People beside a sorting robot must see its signal lamps, and this piece covers one of them and carries its LED board; 2000 are needed a year, for a dusty hall where carts may knock it. It sits in a 3 mm plastic panel of 465 mm outside radius, in an opening 170 mm long and 12 high that is open at the top. Measured from the opening's centre on the panel's outside (x outward, z up), the board is 132 × 22 × 1.6 mm, its front face lies at x = −19 and its top edge at z = 6, and it is held at two points, y = ±60, z = −11.

Light, knocks and 2000 pieces a year point to moulded polycarbonate, tinted violet. One tool makes the curved window, its flange and the board's supports together.

The window is a bar 166 × 12 mm with 2 mm walls. It follows the panel's curve and stands 0.5 mm proud. Its sides taper by 1.5° so that it leaves the mould.

Behind the panel a 1.9 mm flange gives the glue its area: about 10 mm at each end and 13 mm below. Above the bar it rises only 1 mm, since the opening has no panel there to glue to. Its face is set back 0.1 mm for the glue.

Two bosses, about 6 mm thick, reach back to x = −19 and hold the board with tapping screws. Their holes are 9.5 mm deep and stop short of the flange's front, so no screw shows.

The model, in build123d:

```python
"""Lamp lens."""

from build123d import *

BODY_R = 465
SKIN = 3
GLUE = 0.1
LAMP_L = 166
LAMP_H = 12
LENS_WALL, LAMP_BOARD_X, LAMP_SCREW_Y, LAMP_SCREW_Z = 2, -19, 60, -11
UP = (0, 0, 1)
FORE = (1, 0, 0)
ON, UNDER = (Align.CENTER, Align.CENTER, Align.MIN), (Align.CENTER, Align.CENTER, Align.MAX)
SIDES = (1, -1)


def at(point, axis=UP, x=None):
    """A place whose z is the axis; on a wall its y points up."""
    across = Vector(UP).cross(Vector(axis))
    return Location(Plane(origin=point, x_dir=x or (across if across.length > 1e-6 else FORE), z_dir=axis))


def lamp_drum(inset):
    return Pos(-BODY_R, 0, 0) * Cylinder(BODY_R - inset, 200, rotation=(0, 0, 180), mode=Mode.PRIVATE)


def lamp_bar(wall):
    """The lens' bar, or with its wall the room behind it."""
    with BuildPart() as bar:
        with BuildSketch(Plane.YZ.offset(-14)):
            RectangleRounded(LAMP_L - 2 * wall, LAMP_H - 2 * wall, 3.5 - wall)
        extrude(amount=16, taper=1.5)
        add(lamp_drum(wall - 0.5), mode=Mode.INTERSECT)
    return bar.part


with BuildPart() as lens:
    with Locations((0, 0, LAMP_H / 2 + 1)):  # flange, glued behind the panel
        Box(60, LAMP_L + 24, LAMP_H + 14, align=UNDER)
    add(lamp_drum(SKIN + GLUE), mode=Mode.INTERSECT)
    add(lamp_bar(0))
    add(lamp_drum(SKIN + LENS_WALL), mode=Mode.SUBTRACT)
    add(lamp_bar(LENS_WALL), mode=Mode.SUBTRACT)
    with Locations(*[at((LAMP_BOARD_X, s * LAMP_SCREW_Y, LAMP_SCREW_Z), FORE) for s in SIDES]):  # bosses
        Cone(2.9, 3.1, 11, align=ON)
        Cone(1.25, 1.1, 9.5, align=ON, mode=Mode.SUBTRACT)

result = lens.part
```
